A six-rotor drone's hub needs a top member that ties together twelve arm clamps, two on each of six arms spaced at 60°, the first along x. Measured from the hub's centre, each arm's clamps have M4 threads at 71.5 and 114 mm along the arm and 19.5 mm to either side, and a 5.7 mm screw head stands on the inner clamp's top at 71.5 mm; at full thrust an arm lifts its outer clamp with 1.7 kN and presses the inner one down with 1.6 kN. The piece also carries four 12 mm gel mounts with M3 threads at x ±30, y ±53 mm, lets leads rise through the middle, and stays inside a wall 124.5 mm from the centre across each arm; 100 are needed a year.

All the clamp tops lie in one plane, so a flat sheet does the job: 3 mm 6061, laser-cut, tumbled and anodised. Its outline is a star. Each lobe is 54 mm wide at its end and reaches 121 mm, which leaves about 5 mm of metal outside the bolt holes and 3.5 mm to the wall. The metal between the lobes carries no bolts and is cut back in rounded valleys.

The middle is open to 104 mm for the leads. The gel mounts' inner edges stand 55 mm from the centre, so they still sit fully on metal. Bolt holes are 4.5 mm and mount holes 3.4 mm. A 7 mm hole over each inner clamp lets the plate lie flat round the screw head. There is also a 14 mm window over each arm, between its two clamps.

CAD program (build123d, mm):

```python
"""Upper plate."""

import math
from build123d import *

ARM_ANGLES = (240, 180, 120, 60, 0, 300)  # rotors 1 to 6; the odd ones turn anticlockwise
CLEAR = {2.5: 2.9, 3: 3.4, 4: 4.5}  # clearance holes
CLAMP_RS = (71.5, 114)
CLAMP_BOLT_Y = 19.5
LOCK_HEAD_ROOM = 7
UPPER_T = 3
LOBE_R, LOBE_HALF, LOBE_CORNER, VALLEY_R, VALLEY_ROUND, WELL_D = 121, 27, 5, 89, 30, 104  # upper plate
UPPER_WINDOW = 14
DAMPERS = [(sx * 30, sy * 53) for sx in (1, -1) for sy in (1, -1)]


def turned(point, angle):
    """A point of the plane, turned about the origin."""
    c, s = math.cos(math.radians(angle)), math.sin(math.radians(angle))
    return (point[0] * c - point[1] * s, point[0] * s + point[1] * c)


def outline(points, radius=0, plane=Plane.XY):
    with BuildSketch(plane) as sketch:
        with BuildLine():
            Polyline(*points, close=True)
        make_face()
        if radius:
            fillet(sketch.vertices(), radius)
    return sketch.sketch


CLAMP_BOLTS = [turned((r, s * CLAMP_BOLT_Y), a) for a in ARM_ANGLES for r in CLAMP_RS for s in (1, -1)]

star = [p for a in range(0, 360, 60) for p in (turned((LOBE_R, -LOBE_HALF), a), turned((LOBE_R, LOBE_HALF), a), turned((VALLEY_R, 0), a + 30))]
with BuildPart() as plate:
    with BuildSketch() as sketch:
        add(outline(star))
        fillet(sketch.vertices().filter_by(lambda v: math.hypot(v.X, v.Y) > LOBE_R), LOBE_CORNER)
        fillet(sketch.vertices().filter_by(lambda v: math.hypot(v.X, v.Y) < VALLEY_R + 1), VALLEY_ROUND)
        Circle(WELL_D / 2, mode=Mode.SUBTRACT)
        with Locations(*CLAMP_BOLTS):
            Circle(CLEAR[4] / 2, mode=Mode.SUBTRACT)
        with Locations(*DAMPERS):
            Circle(CLEAR[3] / 2, mode=Mode.SUBTRACT)
        with PolarLocations(sum(CLAMP_RS) / 2, 6):
            Circle(UPPER_WINDOW / 2, mode=Mode.SUBTRACT)
        with PolarLocations(CLAMP_RS[0], 6):
            Circle(LOCK_HEAD_ROOM / 2, mode=Mode.SUBTRACT)
    extrude(amount=UPPER_T)

result = plate.part
```
